- Purpose: fix gears and wheels to the rods of a small toy-kit robot so that they turn together. Some copies only stop a part from sliding along its rod.
- Datum: the rod's axis. The rod is 6.35 mm across, with four flutes, and measures 5.4 mm over its fins when two flutes face the clip.
- The clip goes on from the side, by hand. It can't slide on from an end of the rod, as the flutes stop 6.4 mm short of it.
- Two copies hold the tail wheel's axle by its ends instead. There the rod lies along the socket and snaps in from the clip's flat face. Its end is round, 6.35 mm across, with a neck of 4 mm whose middle is 2.95 mm from the tip.
- The gear's hub lies flat against the clip. It has a 3.9 mm hole, parallel to the rod and 6.7 mm from its axis, more than 6 mm deep.
- Worst load: 0.22 N m between rod and wheel, when the drive's overload clutch slips.
- Dry, indoors, up to 35 °C.
- 14 a year.

A clip that goes on sideways needs an open socket; one that drives a gear needs a peg. I join the two in one piece of sintered PA12, with the jaws lying flat in the printer.

The peg is 3.7 mm across and 5.5 mm long. At 6.7 mm from the axis it carries 0.22/0.0067 = 33 N. Acting halfway along, that bends its root with 90 N mm, or 18 MPa, which PA12 stands.

Flat-crested ribs 4.8 mm apart press into the flutes, so each 1.5 mm jaw opens 0.3 mm as the rod goes in. With only 3.1 mm from root to rib, a simple beam estimate gives about 7% strain. I hollow the end wall by 1.2 mm, which lengthens the jaws to 4.3 mm, rounds their roots and brings the strain to about 4%. On the tail axle's round ends the lips, 5.33 mm apart, open 0.5 mm each at 6.2 mm from the root, which strains the jaws by about 3%. The recovery, and the ribs' hold on the rod at 0.22 N m, still have to be tried on a print. Behind the socket the body narrows to a rounded nose round the peg.

The model, in CadQuery:

```python
"""Drive clip. A socket that snaps across a rod, with a peg that enters a gear's hub.

The rod's axis runs along Z at x = 13.2, not through the origin; the jaws open toward +X and the peg points to +Z.
A rod that is held by its end lies along X.
"""

import math
import cadquery as cq

ROD_D = 6.35
ROD_R = ROD_D / 2
ROD_CHAMFER = 0.3
NECK_AT = 3.1
THICK = 6.2
END_WALL = 10.1  # from the origin to the socket's end wall, before it is hollowed
REACH = 18.7  # from the origin to the tips of the jaws
JAWS_W = 9.4
THROAT, LEAD_IN = 5.33, 15
LIP_AT = 15.1  # from here to their tips the jaws are grooved for the rod
RIB_R, RIB_AT = 1.5, 3.43  # the ribs press into the flutes of a rod that is snapped across them
RIB_GAP = 4.8  # between their crests, which are flat so that nylon jaws spring back from that rod
CROSS = END_WALL + NECK_AT  # from the origin to the axis of a rod that is snapped across the socket
PEG_D = 3.7
PEG_LENGTH = 5.5
PEG_AT = 6.7  # from the rod's axis
CLIP_NOSE_D = 5.0
CLIP_HOLLOW = 1.2  # of a drive clip's end wall, which lengthens its jaws and rounds their roots
SIDES = {-1: "left", 1: "right"}
LIP_EDGE = math.sqrt(ROD_D**2 - THROAT**2) / 2  # height of the throat over the middle plane


def jaw_lips():
    """The grooved tips of a socket's jaws, which wrap the rod and lead it in from either face."""
    mouth = THROAT / 2 + (THICK / 2 - LIP_EDGE) * math.tan(math.radians(LEAD_IN))
    root = (ROD_D + JAWS_W) / 4
    lip = (
        cq.Workplane("YZ", origin=(LIP_AT, 0, 0))
        .moveTo(root, THICK / 2)
        .lineTo(mouth, THICK / 2)
        .lineTo(THROAT / 2, LIP_EDGE)
        .threePointArc((ROD_R, 0), (THROAT / 2, -LIP_EDGE))
        .lineTo(mouth, -THICK / 2)
        .lineTo(root, -THICK / 2)
        .close()
        .extrude(REACH - LIP_AT)
    )
    return lip.mirror("XZ", union=True)


def socket_room():
    """The room for a rod's end, with the two ribs that enter its neck."""
    ribs = (
        cq.Workplane("XY")
        .pushPoints([(CROSS, side * RIB_AT) for side in SIDES])
        .circle(RIB_R)
        .extrude(THICK / 2, both=True)
    )
    return (
        cq.Workplane("XY", origin=(END_WALL, 0, 0))
        .box(REACH - END_WALL + 1, ROD_D, THICK, centered=(False, True, True))
        .cut(ribs)
        .union(cq.Workplane("XY", origin=(CROSS, 0, 0)).box(2 * RIB_R, RIB_GAP, THICK))
    )


peg, shoulder = CROSS - PEG_AT, END_WALL - CLIP_HOLLOW - 0.5
nose = [(peg - CLIP_NOSE_D / 2, CLIP_NOSE_D / 2 - 0.8), (shoulder, JAWS_W / 2), (REACH, JAWS_W / 2)]
hollow = (
    cq.Workplane("XY", origin=(END_WALL, 0, 0))
    .slot2D(ROD_D, 2 * CLIP_HOLLOW, 90)
    .extrude(THICK / 2, both=True)
)
clip_peg = (
    cq.Workplane("XY", origin=(peg, 0, THICK / 2))
    .circle(PEG_D / 2)
    .extrude(PEG_LENGTH)
    .faces(">Z")
    .edges()
    .chamfer(ROD_CHAMFER)
)
clip = (
    cq.Workplane("XY")
    .polyline([(x, -y) for x, y in nose] + nose[::-1])
    .close()
    .extrude(THICK / 2, both=True)
    .faces("<X")
    .edges("|Z")
    .fillet(CLIP_NOSE_D / 2 - 0.3)
    .cut(socket_room())
    .cut(hollow)
    .union(jaw_lips())
    .union(clip_peg)
)

result = clip
```
